An operator slides an embroidery hoop onto two arms, and it must latch by itself. One of these parts on each arm does that.

- The arm is 3 mm thick with a 4.00 mm through hole. Nothing may stand out below it.
- The hoop's tab, 1.5 mm thick with a 4.3 mm hole, comes along the arm's top from the front. Its leading edge has a slot for a stop pin further back, in line with the hole: 4.2 mm wide, with 2 mm corners at its end. A spring presses it down with about 10 N.
- The tab must climb over with a light push, then drop and be held against a forward pull of 60 N, many times a second.
- To release it, the operator lifts the tab by 2.2 mm.
- Garments and fingers touch it; it must not rust.
- 400 a year.

The part has to be a ramp from the front and a wall from behind. A short pin does both: turned from stainless bar, with the ramp ground on afterwards.

It is 4.02 mm in diameter, so it presses into the 4.00 mm hole and needs no head or thread. At 5 mm long it lies flush below and stands 2 mm above the arm, less than the 2.2 mm lift.

The ramp rises at 30° and starts 0.1 mm below the arm's top, so a straight edge can't butt against it. With a friction of 0.2 the push is 10 × tan(30° + 11°), about 9 N. At the back the full round stays up to 1.7 mm above the arm, just over the tab's 1.5 mm. There 60 N gives a bearing pressure of about 60 / (4 × 1.5) = 10 MPa.

The slot in the tab's leading edge does butt, though, against a pin in line with it. It takes the 4.02 mm pin in, and its round end meets the pin's round sides before it can climb the ramp. So the designers of arm and tab are asked to move this pin's holes 5 mm sideways, toward the hoop, and to leave slot and stop pin where they are. That leaves 5 - 2.1 - 2.01 = 0.9 mm between slot and pin, and a straight edge to climb. The pin's own shape is the same in either place, but none goes in before both holes have moved.

Grinding leaves the ramp's rim sharp, with 60° at its crest; it would snag garments and scratch fingers, and stand 2.22 mm above the arm, more than the lift. So it is rounded by 0.3 mm all round before the pin goes in, which brings the crest down to 2 mm.

Seen from above, the ramp must face the front when the pin is pressed in.

CAD program (CadQuery, mm):

```python
"""Catch pin. The hoop's tab rides up its ramp, and drops behind it.

z = 0 is the arm's underside, and the front is toward -y.
"""

from math import radians, tan
import cadquery as cq

HOOP_ARM_T = 3

CATCH_PIN, CATCH_RAMP, CATCH_RIM = (4.02, HOOP_ARM_T + 3), (HOOP_ARM_T - 0.1, 30), 0.3  # turned 6 long; the ramp and its round rim leave 5


def ramped_pin(d, length, start, angle, rim):
    """The ramp rises from that height on its -y side, and takes off the whole upper end; its rim is rounded."""
    rise = d * tan(radians(angle))
    ramp = (
        cq.Workplane("YZ")
        .polyline([(-d, start - rise / 2), (d, start + 1.5 * rise), (-d, length + 2 * d)])
        .close()
        .extrude(d, both=True)
    )
    return (
        cq.Workplane("XY")
        .circle(d / 2)
        .extrude(length)
        .faces("<Z")
        .edges()
        .chamfer(0.1 * d)
        .cut(ramp)
        .faces(">Z")
        .edges()
        .fillet(rim)  # garments and fingers touch it
    )


result = ramped_pin(*CATCH_PIN, *CATCH_RAMP, CATCH_RIM)
```
